**Background:** Under the front of a machining centre lies a long coolant trough, an open channel of bent sheet. Each of its two ends needs a wall.

**Requirements** (heights from the floor)
- The channel is 260 mm wide outside and made of 2 mm steel sheet. Its underside is at 40 mm, and its lower edges are rounded to 4 mm outside.
- Coolant normally stands at 151 mm. The trough drains through a pipe of 56 mm bore into a tank whose rim is at 183 mm, and the pump sends 60 L/min round; if the system is overfilled, it must spill there and not at the trough's ends.
- A chip pan is drawn out lengthwise over the left end. Its underside is at 190 mm.
- The plinth's side sheet stands 10 mm beyond the channel's end.
- The joint must stay tight against coolant for the machine's life.
- Two per machine, 240 a year.

The wall's height has to fall between two levels: above the tank's rim at 183 mm and below the pan at 190 mm. I put its top at 188 mm. With the pump off, overfilled coolant then leaves at the tank, and the pan passes with 2 mm to spare.

With the pump on and the rim at 183 mm, it wouldn't. 60 L/min runs through the 56 mm pipe at 0.41 m/s, and the losses at the pipe's two ends take 1.5 × 0.41² / (2 × 9.81) = 0.013 m of head. The trough then stands 13 mm above the tank, and would spill over this wall while the tank is only at 175 mm. The wall can't go higher under the pan, so I've asked the tank's designer to lower the rim by 13 mm, to 170 mm. That is still 19 mm above the normal level. The trough then stands at 183 mm when the tank spills, 5 mm below the wall's top.

The load is small. With coolant up to the wall's top, 146 mm deep, it is 9810 × 0.146² / 2 × 0.256 = 27 N. So the plate needs no flange or rib. It is laser cut from 2 mm DC01, like the channel, so both edges melt alike in the weld.

It lies on the channel's end instead of between its walls, and its outline follows the channel's outside, with 4 mm radii at the lower corners. The whole seam can then be welded from outside, and 8 mm is left to the plinth. The plate is symmetrical, so one blank fits both ends. Paint follows after welding.

The part in CadQuery (millimetres):

```python
"""Trough end."""

import cadquery as cq

SHEET = 2

TUBE = 40
TROUGH_Y = (105, 365)
PAN_FLOOR = 190


def end_plate(span, top, t=SHEET):
    """It is welded tight all round to the end of a channel."""
    width, height = span[1] - span[0], top - TUBE
    return (
        cq.Workplane("XY", origin=(0, span[0], TUBE))
        .box(t, width, height, centered=False)
        .edges("|X and <Z")
        .fillet(2 * SHEET)
    )


def make_trough_end():  # the pan passes over it
    return end_plate(TROUGH_Y, PAN_FLOOR - 2)


result = make_trough_end()
```
